- Closes the free end of an overhung bearing pin and holds the last inner ring on it.
- Datum: the outer face of that inner ring, whose bore edge is rounded by 1 mm. The 35 mm journal ends 2 mm beyond it, the last 1 mm of that a chamfer, and has an M10 thread in its centre.
- A lip seal for a 42 mm shaft sits in the hub around the cap, from 1 to 8 mm beyond the datum. The hub's face is at 8 mm.
- Clamping force: about 25 kN, all of it onto the ring.
- The hub swings on the pin; grease inside, dust outside.
- Quantity: 20 a year.

The seal needs something to run on where the journal has ended, so the cap is also the seal's shaft. Its outside is 41.96 and it is 14 long, 6 mm past the hub's face.

A recess of 35.04 centres it on the journal. It is 3 deep over a journal that stands out by 2. The journal's chamfer and the recess's 0.5 mm lead-in leave 0.5 mm of full diameter to guide the cap, which is enough, as the ring's face sets it square. The remaining 1 mm makes sure that the cap presses on the ring and never on the journal's end. Between the ring's rounding and the cap's outer chamfer about 242 mm² bear, at 103 MPa.

The M10 screw is countersunk, so nothing stands out to catch on passing parts. Below the recess 11 mm of metal remain for its head.

I turn it from 42CrMo4 bar, outside and recess in one chucking, so that the seal's surface runs true to the journal. In the same chucking I polish the outside to Ra 0.2 to 0.8 µm, because turning grooves would wear the lip.

CAD program (CadQuery, mm):

```python
"""End cap."""

import cadquery as cq

LEAD = 0.5  # lead-in chamfer of seats, shaft ends and tapped holes
FIT = 0.04  # clearance of a slip fit, taken off an outside or added to a recess
CLEAR = {4: 4.5, 5: 5.5, 6: 6.6, 8: 9, 10: 11, 12: 13.5, 16: 17.5, 20: 22}
COUNTERSINK = 2.24  # ISO 10642 head, in thread diameters
PIVOT_BEARING_BORE = 35  # taper roller bearing 32007, 35 x 62 x 18
PIN = 42
END_SCREW = 10
CAP_T = 14
CAP_PILOT = 2
CAP_GAP = 1

cap = (
    cq.Workplane("XY")
    .circle((PIN - FIT) / 2)
    .extrude(CAP_T)
    .edges("%CIRCLE")
    .chamfer(LEAD)
)
cap = cap.faces("<Z").workplane().hole(PIVOT_BEARING_BORE + FIT, CAP_PILOT + CAP_GAP)
cap = cap.faces("<Z").edges(cq.selectors.RadiusNthSelector(0)).chamfer(LEAD)
cap = cap.faces(">Z").workplane().cskHole(CLEAR[END_SCREW], COUNTERSINK * END_SCREW, 90)

result = cap
```
